Oil at 400 bar pushes a valve stem upward with 4.5 kN, and something must keep its steel collar from grinding on the steel body. That is this part; 20,000 are needed a year.

Take the body's flat shoulder as datum. It faces down, inside a pocket 18.3 mm in diameter, and its inner edge is at 12.85 mm. The stem passes through at 11.92 mm, and its collar, 18 mm in diameter, comes up from below. We can place the collar to suit your thickness. The stem turns 90 degrees by hand, perhaps a few times an hour, and friction here adds straight to the lever force. The part sits in mineral oil from -20 to 80 °C.

Low friction against steel, in oil and under steady load, points to acetal. I make the ring as large as the collar allows: 18 mm outside, with a 12.2 mm bore that clears the stem by 0.14 mm all round. The shoulder backs it from 12.85 mm outward, which leaves 125 mm², so 4.5 kN gives 36 MPa.

Plastic under constant load creeps sideways. At only 0.5 mm thick the ring has little free edge to creep from, and the pocket's wall, 0.15 mm away, stops it. With friction of 0.1 at a mean radius of 7.7 mm it costs about 3.5 Nm.

A plain flat ring like this is punched from 0.5 mm acetal sheet, whose faces need no further work.

The model, in build123d:

```python
"""Thrust washer. z = 0 is the face on the collar; the body's shoulder, the datum, is at z = 0.5."""

from build123d import *

COLLAR_D = 18
THRUST_T, THRUST_BORE = 0.5, 12.2  # thin and wide, against cold flow
outside = COLLAR_D
bore = THRUST_BORE
thickness = THRUST_T

with BuildPart() as ring:
    with BuildSketch():
        Circle(outside / 2)
        Circle(bore / 2, mode=Mode.SUBTRACT)
    extrude(amount=thickness)

result = ring.part
```
